Requirements for a rail under a press stand. Two such rails, one on each side, carry a chiller and a shelf with pump and valves on rubber mounts. Datum: the middle of the rail's top face, y along it, in mm.

- It is welded between two 80 × 80 steel legs whose facing sides are 757 apart.
- Four Ø30 rubber mounts stand on top, at y −343.5, 46.5, 111.5 and 341.5. Each has an M6 stud, 10 long, that must screw in from above.
- Load on one rail: half of a 52 kg chiller on the first two mounts, and half of a 9 kg shelf on the others.
- A drip tray's rim lies 58 below the top face; stay above it.
- The stand is painted after welding, and coolant may drip on it.
- Twenty are needed a year.

The load is small, so the threads decide the section. I take square box tube, 50 × 50 with a 6 wall, in S235 like the legs. The wall gives each M6 stud six turns of thread without a welded nut, and the stud's end passes into the hollow.

The tube's corners have a radius of 9, which leaves a flat 32 wide on top, just enough for the Ø30 mounts. Its height of 50 clears the tray's rim by 8.

Strength is no issue. The worst mount puts about 130 N near the middle, and all four together make 29 N m if the ends were free. Over a section modulus of 12,500 mm³ that is about 2 MPa.

The rail is sawn square to 757, then drilled and tapped in a jig through the top wall only. Those four holes also let air out while the ends are welded shut.

The model, in build123d:

```python
"""Stand tie. The origin is the middle of the tube, 25 under the middle of its top face."""

from build123d import *

SEAM = 4
SEAMS = (660, 1495, 2330)                       # between electrical, film, press and handler bays
TUBE = 50
TUBE_CORNER = 1.5
TIE_WALL = 6
CROSS_Y = (SEAMS[0] - SEAM / 2, SEAMS[1], SEAMS[2] + SEAM / 2)
LEG = 80
TIE_L, TIE_Y = CROSS_Y[2] - CROSS_Y[1] - LEG, (CROSS_Y[1] + CROSS_Y[2]) / 2
CHILLER_Y = 1765
CHILLER_PITCH = 390
SHELF_Y = 2140
SHELF_PITCH = 230
X, Y, Z = Vector(1, 0, 0), Vector(0, 1, 0), Vector(0, 0, 1)
ADD, CUT = Mode.ADD, Mode.SUBTRACT
MIDDLE = [(0, 0)]


def about(size, middle=0):
    return middle - size / 2, middle + size / 2


def across(axis, at):
    return {"x": Plane.YZ.offset(at), "y": Plane.XZ.offset(-at), "z": Plane.XY.offset(at)}[axis]


def pull(sketch, axis, span, mode):
    extrude(sketch.sketch, amount=abs(span[1] - span[0]), dir={"x": X, "y": Y, "z": Z}[axis], mode=mode)


def pads(axis, span, u, v, places=MIDDLE, r=0, mode=ADD):
    """Rectangles u by v with corner radius r, extruded over span."""
    with BuildSketch(across(axis, min(span))) as sketch:
        with Locations(*places):
            RectangleRounded(u, v, r) if r else Rectangle(u, v)
    pull(sketch, axis, span, mode)


def pockets(axis, span, u, v, places=MIDDLE, r=0):
    pads(axis, span, u, v, places, r, CUT)


def bosses(axis, span, d, places=MIDDLE, bore=0, mode=ADD):
    with BuildSketch(across(axis, min(span))) as sketch:
        with Locations(*places):
            Circle(d / 2)
            if bore:
                Circle(bore / 2, mode=CUT)
    pull(sketch, axis, span, mode)


def holes(axis, span, d, places=MIDDLE):
    bosses(axis, span, d, places, mode=CUT)


def box_tube(axis, span, u, v, wall, at=(0, 0)):
    pads(axis, span, u, v, [at], TUBE_CORNER * wall)
    pockets(axis, span, u - 2 * wall, v - 2 * wall, [at], (TUBE_CORNER - 1) * wall)


with BuildPart() as tie:
    box_tube("y", about(TIE_L), TUBE, TUBE, TIE_WALL)
    holes("z", (0, TUBE / 2), 6, [(0, y - TIE_Y) for y in about(CHILLER_PITCH, CHILLER_Y) + about(SHELF_PITCH, SHELF_Y)])

result = tie.part
```
